Where a salvage boat's deck steps up, one cross frame closes the step, joins both decks and ties the hull's sides. Heights are from the keel line, widths from the centre plane, in mm.

- Hull inside: height 2.5 in the middle, 3.2 at 50 out, 10 at 75 out, 32 at 95 out. Above that the sides lean outward, from 96 out at height 34 to 97 out at height 92.
- Seats in the hull's sides: a ledge at height 92 with its wall 97.9 out; another at 115 with its wall 98.3 out.
- The aft deck, top at 100, butts on the frame. The fore deck's underside, at 120, lies on it.
- Floor: heights 13 to 18, with edge slots that reach in to 50.9 out.
- An equipment tray, 70 out on each side, passes at heights 40 to 42. Its legs, 50 out, run through the frame from the floor up to it. Above it a battery lifts out.
- Gasket seats pass above height 100, up to 81 out.
- The boat weighs 4.7 kg and is lifted by its sides.
- Bilge water passes; spray outside. 60 a year.

Almost everything in the boat's middle passes through this frame, so it becomes a U. It is laser-cut from 3 mm plywood, varnished, and painted where the step shows.

Ears at the top hang in the hull's two seats with 0.2 to spare, and so set the frame's height while the epoxy cures. Their top edge, at 120, carries the fore deck.

The opening widens in three stages. From 13 up it is 102 wide, so the floor rests on the bottom member and the frame's legs stand in the floor's slots. The tray's legs pass there with 1 to spare at each side. From 36 up it is 143 wide and clears the tray by 1.5 at each side. Above 100 it is 162.2 wide for the gasket seats. About 24 of plywood remains in each leg beside the main opening, and over 16 in each ear.

The bottom member is about 10 deep. Two half-round limber holes of 8 diameter, 32 out, leave over 6 above them, and the bonded floor stiffens it there.

CAD program (FreeCAD, mm):

```python
"""Step frame, drawn flat: x across from the centre plane, y up from the keel line.
Where a function takes y, it is the distance forward of the transom, and z is the height."""

import math
import FreeCAD as App
import Part
from FreeCAD import Vector

HALF_BEAM = 100
DECK = 100  # main deck above the keel
STEP, STEP_Y = 23, 438  # the foredeck stands higher, from here on
FOREDECK = DECK + STEP
BOW_Y = 575
BOW_R = 350
HULL_WALL, DECK_T = 2.5, 3  # formed from 5 mm sheet, the wall runs from about 3.2 at the rim to 1.5 in the bilges; it is drawn at its mean
BOND, CEMENT, FILL = 0.2, 0.1, 1.2  # room for epoxy, for solvent cement, and for filled epoxy where the formed sides come out thick
RIM_LIP = 1.6
INWALE_T = 5
LEVELS = (DECK, FOREDECK)
LEDGES = [level - DECK_T - INWALE_T for level in LEVELS]
HULL_DRAFT = 1  # the sides lean so that the hull leaves its tool
LINES = [(-10, 55, 62, 2), (80, 47, 57, 2.5), (170, 24, 42, 4), (255, 3, 35, 5.3), (320, 0, 34, 5.6), (450, 0, 37, 5.8),
         (520, 1, 58, 5.2), (580, 5, 88, 3.9), (640, 15, 102, 2.6), (700, 37, 103, 1.8), (745, 62, 103, 1.5), (795, 94, 103, 1.4)]
STEM_R = 6
PLY, FLOOR_T, FLOOR = 3, 5, 18
FLOOR_HALF = 55
FLOOR_LAP = 4
LIMBER_D, LIMBER_X = 8, 32
GASKET_W = 3
UPPER_HALF = 80
COAMING_IN = 2.5
COAMING_FOOT = 6
HATCH_IN = COAMING_IN + COAMING_FOOT
STEP_GROOVE = GASKET_W + 0.5
GROOVE_X = (UPPER_HALF - COAMING_IN, UPPER_HALF - COAMING_IN + STEP_GROOVE)
SHELF = FLOOR + 24
UP = Vector(0, 0, 1)
SIDES = (-1, 1)


def tan(degrees):
    return math.tan(math.radians(degrees))


def lines_at(y):
    """Keel height, chine height and fullness at y, faired through LINES without overshoot."""
    def rate(i, column):
        i = min(max(i, 0), len(LINES) - 2)
        return (LINES[i + 1][column] - LINES[i][column]) / (LINES[i + 1][0] - LINES[i][0])

    k = max(i for i in range(len(LINES) - 1) if LINES[i][0] <= y or i == 0)
    h = LINES[k + 1][0] - LINES[k][0]
    t, values = (y - LINES[k][0]) / h, []
    for c in (1, 2, 3):
        p, q = (2 * a * b / (a + b) if a * b > 0 else 0 for a, b in ((rate(k - 1, c), rate(k, c)), (rate(k, c), rate(k + 1, c))))
        values.append((1 + 2 * t) * (1 - t) ** 2 * LINES[k][c] + t * (1 - t) ** 2 * h * p + t * t * (3 - 2 * t) * LINES[k + 1][c] + t * t * (t - 1) * h * q)
    return values


def half_breadth(y, inset=0):
    return HALF_BEAM - BOW_R + math.sqrt((BOW_R - inset) ** 2 - max(y - BOW_Y, 0) ** 2)


def lean(z):
    """How far the side at height z stands inside the foredeck's edge."""
    return (FOREDECK - z) * tan(HULL_DRAFT)


def bottom(x, y, inset=0):
    """Height of the hull's bottom, or of a face that lies inset inside it."""
    if inset:
        return bottom(x, y) + inset * math.hypot(1, bottom(x + 0.5, y) - bottom(x - 0.5, y), bottom(x, y + 0.5) - bottom(x, y - 0.5))
    keel, chine, full = lines_at(y)

    def rise(out):
        return math.hypot(out, STEM_R) ** full - STEM_R ** full

    return keel + (chine - keel) * rise(x) / rise(half_breadth(y))


def rebate(fore):
    """How far the rebate's wall stands inside the foredeck's edge."""
    return RIM_LIP + lean(LEDGES[fore])


def station(y, top):
    """The inside of the hull for a frame whose aft face is at y, as (x, z). Filled epoxy takes up the thick sides and the thin bottom."""
    inset = HULL_WALL + FILL

    def low(x):
        return max(bottom(x, y, HULL_WALL + BOND), bottom(x, y + PLY, HULL_WALL + BOND))

    chine = HALF_BEAM
    for _ in range(4):
        chine = half_breadth(y + PLY, inset + lean(low(chine)))
    knots = [f * chine for f in (-1, -0.87, -0.72, -0.54, -0.3, 0.3, 0.54, 0.72, 0.87, 1)]
    side = half_breadth(y + PLY, inset + lean(top))
    edges = []
    for a, b in zip(knots, knots[1:]):
        edges.append(Part.Arc(*[Vector(x, low(x), 0) for x in (a, (a + b) / 2, b)]).toShape())
    corners = [Vector(chine, low(chine), 0), Vector(side, top, 0), Vector(-side, top, 0), Vector(-chine, low(-chine), 0)]
    edges += [Part.LineSegment(p, q).toShape() for p, q in zip(corners, corners[1:])]
    return Part.Face(Part.Wire(edges))


def block(half, z0, z1, over=0):
    """A box across the centre plane, from height z0 to z1, that stands over the sheet's faces by over."""
    return Part.makeBox(2 * half, z1 - z0, PLY + 2 * over, Vector(-half, z0, -over))


def notch(half, z0, z1=FOREDECK + 10, radius=3):
    box = block(half, z0, z1, 1)
    return box.makeFillet(radius, [e for e in box.Edges if e.BoundBox.ZLength > 1])


def limber_holes(y):
    """Ways for bilge water, aft to the drain."""
    return [Part.makeCylinder(LIMBER_D / 2, PLY + 2, Vector(side * LIMBER_X, bottom(LIMBER_X, y, HULL_WALL), -1)) for side in SIDES]


def step_frame():
    top = FOREDECK - DECK_T
    frame = station(STEP_Y, top).extrude(UP * PLY)
    # ears, which hang in the rebates
    ears = [block(HALF_BEAM - rebate(fore) - BOND, ledge, top) for fore, ledge in enumerate(LEDGES)]
    frame = frame.multiFuse(ears).removeSplitter()
    frame = frame.cut(block(FLOOR_HALF - FLOOR_LAP, FLOOR - FLOOR_T, FLOOR - FLOOR_T + FOREDECK, 1))
    frame = frame.cut(notch(UPPER_HALF - HATCH_IN, SHELF - 6))
    frame = frame.cut(block(GROOVE_X[1] + CEMENT, DECK, FOREDECK, 1))  # for the step gaskets' seats
    for hole in limber_holes(STEP_Y):
        frame = frame.cut(hole)
    return frame.removeSplitter()


result = step_frame()
Part.show(result)
```
